- Bridges the turning seam of an arm joint, keeps oil mist out, and lets a rubber band above it stay still while the joint turns.
- Groove, measured along the axis from its lower shoulder: 9.2 mm wide. Lands 147 mm in diameter lie at 0 to 1.5 mm (turning flange) and 7.7 to 9.2 mm (housing). Between them is an open gap with screw heads, out to 144 mm diameter.
- The rubber band presses inward from a seat diameter of 148 mm.
- Motion: 120°/s, up to a full turn each way.
- Fitted at 20 °C; the joint warms to 55 °C.
- Must come off without dismantling the joint, so that a spanner reaches the screws.
- 100 a year.

The ring has to slide dry under a rubber band, so I choose PTFE. It also has to come off sideways, which rules out a closed ring: this is a strip 0.5 mm thick, rolled round with butted ends.

At 0.5 mm it fills the space between the 147 mm lands and the band's 148 mm seat, and clears the screw heads by 1.5 mm. It is 8.9 mm wide, so it has 0.3 mm of end play and still lies at least 1.2 mm on each land.

PTFE grows much more than the metal under it. Over 35 K the 463 mm circumference gains about 1.7 mm on the housing. PTFE also swells by 1.0 to 1.8 % in volume as its crystals change between about 18 and 25 °C, and a ring fitted at 20 °C has most of that still to come: up to 0.6 % in length, or 2.8 mm. Together that makes up to 4.5 mm.

So the strip covers 356°, which leaves 5.1 mm between its ends. A gap of 1.9 mm would take the ordinary growth alone, and is up to 2.6 mm too little for both: the warm joint would push the ends together and lift the ring off the lands.

The part in OpenSCAD (millimetres):

```openscad
// Large slide ring.

$fn = 360;

// a land on each side of a seam; the band presses the slide ring on both, and the gap between its ends is its room to grow when warm
REBATE = 1.5;
SLIDE_RING = 0.5;
SLIDE_RING_WRAP = 356;
BAND = 0.5;
BAND_PLAY = 0.3;

r = 74.5;  // housing
gap = 6.2;  // room for the ring screws' heads and washers, and for an open spanner; the band covers it

band_width = gap + 2 * REBATE - BAND_PLAY;

outer = r - BAND;
height = band_width;

module ring() {
    rotate_extrude(angle = SLIDE_RING_WRAP)
        translate([outer - SLIDE_RING, 0])
            square([SLIDE_RING, height]);
}

ring();
```
